Four of these join a cool housing to a spill tray and a 300 °C plate above it. Together they carry about 4 kg. Heights are from the housing's top face.

1. The housing is 1.2 mm sheet with a 5.5 mm hole, open to a screw from below.
2. The tray's floor lies from 25 to 26.5 and has an 8.3 mm hole. A sealing ring, 14 x 8.5 and 1 mm thick, goes under it. The joint must not leak solvent.
3. Up to 30.5 is free for whatever clamps the tray. A 0.8 mm shield and a 12 mm ceramic spacer follow, both with 8.5 mm bores.
4. The plate sits at 43.3. It is 9 mm thick there, has an 8 mm hole, and slides 0.7 mm sideways as it heats.
5. A washer and disc springs, with bores of 6.2 mm or more, lie on the plate. They must be held at 3 mm high by an M4 screw tightened to 1 N m.

Little heat should pass down. Quantity: 1,200 a year.

One turned piece can do all three jobs if it steps down twice. I choose 304, which resists solvent and conducts heat poorly for a metal.

The body is 14 mm in diameter and ends at 24, so the 1 mm ring brings the tray to 25. An 8 mm neck, 9 mm long, takes a thin M8 nut that clamps the tray and squeezes the ring. It also centres the shield.

Above it a 6 mm spigot leaves the plate 1 mm of play all round, against 0.7 of movement. It ends at 55.3, which is 3 mm above the plate, so the screw stops on steel and the springs are set by length.

At 1 N m the screw pulls about 1,250 N. The spigot's wall round the M4 thread has 15.7 mm², so it sees 80 MPa, well below yield.

The M5 thread in the foot and the M4 in the top are both blind. No solvent can run down through the post.

CAD program (CadQuery, mm):

```python
"""Post."""

import cadquery as cq

PITCH = {3: 0.5, 4: 0.7, 5: 0.8, 6: 1, 8: 1.25}
FOOT_H = 18
HOUSING_H = 124
DECK = FOOT_H + HOUSING_H
POST_D, POST_H, POST_CHAMFER = 14, 25, 0.3
POST_THREAD, NECK, NECK_L, SPIGOT, SPIGOT_THREAD = 5, 8, 9, 6, 4  # screwed on the cover, nutted in the tray, and guiding the plate
POST_TAPS = {POST_THREAD: (11, 13), SPIGOT_THREAD: (9.5, 11)}  # tapped, drilled
SEAL_T = 1
POST_NUT_H = 4
TRAY_T = 1.5
TRAY_Z = DECK + POST_H
PLATE_T = 15
SHIELD_T = 0.8
SPACER_H = 12
FLOOR_Z = TRAY_Z + TRAY_T
SHIELD_Z = FLOOR_Z + POST_NUT_H
PLATE_Z = SHIELD_Z + SHIELD_T + SPACER_H
FACE_Z = PLATE_Z + PLATE_T
DISCS_FITTED = 2
DISC_WASHER_T = 1
MOUNT_DEPTH = 6
POST_L = FACE_Z - MOUNT_DEPTH + DISC_WASHER_T + DISCS_FITTED - DECK

shoulder = POST_H - SEAL_T
neck_top = shoulder + NECK_L
post = (
    cq.Workplane("XZ")
    .polyline([
        (0, 0),
        (POST_D / 2 - POST_CHAMFER, 0),
        (POST_D / 2, POST_CHAMFER),
        (POST_D / 2, shoulder - POST_CHAMFER),
        (POST_D / 2 - POST_CHAMFER, shoulder),
        (NECK / 2, shoulder),
        (NECK / 2, neck_top),
        (SPIGOT / 2, neck_top + (NECK - SPIGOT) / 2),
        (SPIGOT / 2, POST_L),
        (0, POST_L),
    ])
    .close()
    .revolve(360, (0, 0), (0, 1))
)
for end, (d, (tapped, drilled)) in zip(("<Z", ">Z"), POST_TAPS.items()):  # both blind
    post = (
        post.faces(end)
        .workplane(origin=(0, 0, 0))
        .cboreHole(d - PITCH[d], d, tapped, drilled)
    )

result = post
```
